A robot's motor cover has a slot down its back, so that it can be lifted off past a conduit. Something must close that slot from inside and stay behind when the cover goes up.

Origin: elbow axis, forearm top. The slot is 56 mm wide at the foot and 51 mm at the top. The cover's back leans forward by 8.7°. Its inner face is at x -65.0 at z 9 and x -43.3 at z 150. Below z 9 the cover's foot steps out, and its inner face is at x -71. A steel stand overhead has its underside at z 150, its rear edge at x -39, and M4 threads at x -29.5, y ±13. It is zinc-plated and earthed. A cable anchor hangs from the same two screws, below this part. A 220 V motor inside reaches back to x -40, up to z 53.

No load; it only keeps fingers and dust from live parts. It shows through the slot, so it must match the orange cover. 400 a year.

The plate hangs from the stand, not from the cover, so it stays when the cover is lifted. One strip with one bend does the job: a short flange under the stand, and a long leg down behind the slot.

Steel 1.52 mm thick is stiff enough for a leg that is held only at its top. It is laser-cut, bent on the brake and painted orange. Paint all over would insulate the plate from the earthed stand, and a chafed 220 V core could then make it live to the touch. So the flange's top face is masked before painting, and bears on the stand as bare metal. No tooling is needed.

The leg leans by 8.7° like the cover's back, with 0.6 mm between them. Because the back leans forward, the gap opens as soon as the cover rises, and the paint isn't scraped.

At the cover's foot, up to z 9, the gap is 5 to 6 mm. That is too narrow for a finger, but dust could pass round the plate's edges. So the cover's designer is asked to stick a pad of soft foam, 8 mm thick, 9 high and 10 long, inside the cover's foot on each side of the slot, flush with the slot's edge. The leg squeezes the pads until they fill the gap, and they lift off with the cover.

At 62 mm wide, the plate overlaps the slot by about 3 mm a side at the foot and more above. The leg is 151 mm long and ends just short of the forearm, so it can't hold the flange off the stand. Two Ø4.5 holes take the screws it shares with the anchor.

The model, in FreeCAD:

```python
"""Cover plate. Closes the slot in the motor cover's back from within, and stays when the cover is lifted."""

import math
import FreeCAD as App
import Part
from FreeCAD import Vector


def tan(angle):
    return math.tan(math.radians(angle))


def polar(radius, angle, centre):
    return centre + Vector(radius * math.cos(math.radians(angle)), 0, radius * math.sin(math.radians(angle)))


def both_sides(*points):
    return [(x, side * y) for x, y in points for side in (-1, 1)]


CLEAR = {3: 3.4, 4: 4.5, 5: 5.5, 6: 6.6, 8: 9, 10: 11, 12: 14}
THIN = 1.52
STAND_H = 150
REAR_SCREWS, REAR_FLANGE_X, REAR_W, REAR_GAP, REAR_BEND = both_sides((-29.5, 13)), -22, 62, 0.6, 2  # the cover plate and the harness anchor hang under the stand
HOOD_WALL = 3
HOOD_SPINE = [(-71, -10), (263, -10), (257, 187, 34), (-45, 159, 14)]

REAR_LEAN = math.degrees(math.atan2(HOOD_SPINE[-1][0] - HOOD_SPINE[0][0], HOOD_SPINE[-1][1] - HOOD_SPINE[0][1]))
REAR_CORNER = HOOD_SPINE[0][0] + (STAND_H - HOOD_SPINE[0][1]) * tan(REAR_LEAN) + (HOOD_WALL + REAR_GAP) / math.cos(math.radians(REAR_LEAN))
REAR_LEG = round((STAND_H - REAR_GAP) / math.cos(math.radians(REAR_LEAN)))

corner = Vector(REAR_CORNER, 0, STAND_H)
toe = polar(REAR_LEG, 270 - REAR_LEAN, corner)

# both faces of the sheet bend about one centre
outer_r = REAR_BEND + THIN
bend = corner + Vector(outer_r * tan((90 - REAR_LEAN) / 2), 0, -outer_r)
start, end = 90, 180 - REAR_LEAN
outer = [polar(outer_r, angle, bend) for angle in (start, (start + end) / 2, end)]
inner = [polar(REAR_BEND, angle, bend) for angle in (end, (start + end) / 2, start)]

flange_top = Vector(REAR_FLANGE_X, 0, STAND_H)
flange_under = Vector(REAR_FLANGE_X, 0, STAND_H - THIN)
toe_inner = polar(THIN, -REAR_LEAN, toe)

section = Part.Wire([
    Part.LineSegment(flange_top, outer[0]).toShape(),
    Part.Arc(*outer).toShape(),
    Part.LineSegment(outer[-1], toe).toShape(),
    Part.LineSegment(toe, toe_inner).toShape(),
    Part.LineSegment(toe_inner, inner[0]).toShape(),
    Part.Arc(*inner).toShape(),
    Part.LineSegment(inner[-1], flange_under).toShape(),
    Part.LineSegment(flange_under, flange_top).toShape(),
])
section.translate(Vector(0, -REAR_W / 2, 0))
part = Part.Face(section).extrude(Vector(0, REAR_W, 0))  # the flange's top face is masked before painting, and earths the plate on the stand

for x, y in REAR_SCREWS:
    part = part.cut(Part.makeCylinder(CLEAR[4] / 2, THIN + 2, Vector(x, y, STAND_H - THIN - 1)))

result = part
Part.show(result)
```
